Please design the bracket that carries the little finger's swivel on a hand exoskeleton. Datum is a point on the swivel axis; x runs toward the wrist, y up the axis, z toward the ring finger.

Two flanged bushes, 6 mm outside with 8 mm flanges, are pressed in from above and below. Their seats lie at y = 2.5 and y = -5.5. A nut of 3.2 mm radius hangs under the lower one, and the pin's end reaches down to y = -11.1. The finger's support swings 25° each way above y = 3.

The bracket stands on a 2 mm sheet plate, and can only be fixed from underneath. The plane of the plate's top crosses the axis at y = -9.4, but the plate itself starts behind the nut. It falls by 32° toward negative z and by 9° toward the wrist. The cloth over the plate is open as far back as x = 25.5, and the foot must stay inside that.

The swivel can load it with 2.5 N·m of tipping. Five a year.

The plate slopes and the swivel doesn't, so the bracket has to make up the angle. A wedge under a straight bracket would add a loose part and a joint, so I cut the slope into the sole. At five a year it is milled from 6061 plate and anodised.

The body is 9.5 mm wide, with its nose rounded about the swivel axis. A 6 mm bore gets 1.75 mm of wall there. The 2.6 mm fillet between nose and foot starts at x = 4.4, just clear of the bush's flange.

Two M3 threads enter square to the sole, at x = 10.5 and 18. They lean across the body as they rise, so their mouths are shifted 1 mm toward positive z. That leaves about 1.4 mm of wall beside the drilled ends instead of 0.4 mm.

If the bracket tips over the foot's front edge, the rear screw takes 2,500 × 11 / (3.5² + 11²) = 206 N, an easy load for M3.

The part in FreeCAD (millimetres):

```python
"""Little bracket."""

import math
import FreeCAD as App
import Part
from FreeCAD import Vector

LEAD_IN = 0.3
BUSH_D = 6
BRACKET_W, BRACKET_TOP, BRACKET_NECK, BRACKET_SOLE = 9.5, 2.5, -5.5, -12.5
BRACKET_FOOT, BRACKET_SLOPE, BRACKET_FILLET, SLANT_STOCK = (7, 25), ((12, 2.5), (25, -6.5)), 2.6, 8
BRACKET_SCREWS, BRACKET_THREAD, SLANT_SHIFT = (10.5, 18), 4.8, 1  # the shift keeps the little bracket's leaning threads inside it
BACK_YAW = -10
POSTS = {"little": (14, 76, -25, -16)}  # x, y, z, roll
BACK_T, BACK_TOP, BACK_EDGE, BACK_BEND_R = 2, BRACKET_SOLE, -6, 6
BACK_FACETS, BACK_BENDS = (44, 22.5, 30), (20, 28)
PITCH = {1.6: 0.35, 2: 0.4, 2.5: 0.45, 3: 0.5, 4: 0.7, 5: 0.8, 6: 1}


def polar(r, angle, centre=(0, 0)):
    return centre[0] + r * math.cos(math.radians(angle)), centre[1] + r * math.sin(math.radians(angle))


def tap_drill(d):
    return round(d - PITCH[d], 2)


def drilled(at, along, steps, point=True, lead_in=0):
    """The room that drills leave: steps are (diameter, depth), widest first, each ending in the drill's cone."""
    cone = point / math.tan(math.radians(59)) / 2
    outline = [(0, 0), (steps[0][0] / 2 + lead_in, 0)]
    if lead_in:
        outline.append((steps[0][0] / 2, lead_in))
    for (d, depth), (next_d, _) in zip(steps, [*steps[1:], (0, 0)]):
        outline += [(d / 2, depth), (next_d / 2, depth + cone * (d - next_d))]
    face = Part.Face(Part.makePolygon([Vector(r, 0, z) for r, z in outline + outline[:1]]))
    room = face.revolve(Vector(0, 0, 0), Vector(0, 0, 1), 360)
    room.Placement = App.Placement(at, App.Rotation(Vector(0, 0, 1), along))
    return room


def tapped(at, along, d, length):
    """A blind thread; the drill runs 3 pitches past it."""
    return drilled(at, along, [(d, length), (tap_drill(d), length + 3 * PITCH[d])])


def bracket_side(sole):
    """The side profile, longer and wider than the bracket; the plan trims it."""
    z = -BRACKET_W
    x, y, r = BRACKET_FOOT[0], BRACKET_NECK, BRACKET_FILLET
    start, end = Vector(x - r, y, z), Vector(x, y - r, z)
    middle = Vector(*polar(r, 45, (x - r, y - r)), z)
    outline = Part.makePolygon([
        end,
        Vector(x, sole, z),
        Vector(BRACKET_FOOT[1], sole, z),
        Vector(*BRACKET_SLOPE[1], z),
        Vector(*BRACKET_SLOPE[0], z),
        Vector(-BRACKET_W, BRACKET_TOP, z),
        Vector(-BRACKET_W, y, z),
        start,
    ])
    wire = Part.Wire([Part.Arc(start, middle, end).toShape(), *outline.Edges])
    return Part.Face(wire).extrude(Vector(0, 0, 2 * BRACKET_W))


def bracket_plan():
    """Rounds the nose about the swivel axis."""
    r = BRACKET_W / 2
    arc = Part.Arc(Vector(0, -40, r), Vector(-r, -40, 0), Vector(0, -40, -r)).toShape()
    sides = Part.makePolygon([Vector(0, -40, -r), Vector(40, -40, -r), Vector(40, -40, r), Vector(0, -40, r)])
    return Part.Face(Part.Wire([arc, *sides.Edges])).extrude(Vector(0, 80, 0))


def walk(start, heading, moves):
    """Follows a strip's section: a move is a length, or (radius, angle) for a bend, to the left if positive. Gives (point, heading) after each."""
    stations = [(start, heading)]
    for move in moves:
        point, heading = stations[-1]
        if isinstance(move, tuple):
            side = math.copysign(90, move[1])
            centre = polar(move[0], heading + side, point)
            stations.append((polar(move[0], heading + move[1] - side, centre), heading + move[1]))
        else:
            stations.append((polar(move, heading, point), heading))
    return stations


ACROSS = App.Rotation(Vector(0, 1, 0), Vector(0, 0, 1), Vector(1, 0, 0))
BACK = App.Placement(Vector(0, 0, 0), App.Rotation(Vector(0, 0, 1), BACK_YAW) * ACROSS)  # x toward the little finger, y off the hand, z toward the wrist
x, y, z, roll = POSTS["little"]
POST = App.Placement(Vector(x, y, z), App.Rotation(Vector(1, 0, 0), roll + 90))

BACK_SECTION = ((BACK_EDGE, BACK_TOP - BACK_T / 2), 0, [BACK_FACETS[0], (BACK_BEND_R, -BACK_BENDS[0]), BACK_FACETS[1], (BACK_BEND_R, -BACK_BENDS[1]), BACK_FACETS[2]])


def back_facet(k):
    """The top face of one of the backplate's three flats, as a point and a normal in the bracket's frame."""
    at, heading = walk(*BACK_SECTION)[2 * k]
    frame = POST.inverse() * BACK
    origin = frame.multVec(Vector(*polar(BACK_T / 2, heading + 90, at), 0))
    normal = frame.Rotation.multVec(Vector(*polar(1, heading + 90), 0))
    return origin, normal


def under(x, z, facet):
    """Where the line down from (x, 0, z) meets a flat of the backplate."""
    origin, normal = back_facet(facet)
    top, down = Vector(x, 0, z), Vector(0, -1, 0)
    return top + down * ((origin - top).dot(normal) / down.dot(normal))


FACET = 2
seats = [under(x, SLANT_SHIFT, FACET) for x in BRACKET_SCREWS]
normal = back_facet(FACET)[1]

part = bracket_side(BRACKET_SOLE - SLANT_STOCK).common(bracket_plan())
part = part.cut(drilled(Vector(0, BRACKET_TOP, 0), Vector(0, -1, 0), [(BUSH_D, BRACKET_TOP - BRACKET_NECK)], False, LEAD_IN))

below = Part.makeBox(80, 80, 30, Vector(-40, -40, -30))
below.Placement = App.Placement(seats[0], App.Rotation(Vector(0, 0, 1), normal))
part = part.cut(below)

for seat in seats:
    part = part.cut(tapped(seat, normal, 3, BRACKET_THREAD))

result = part
Part.show(result)
```
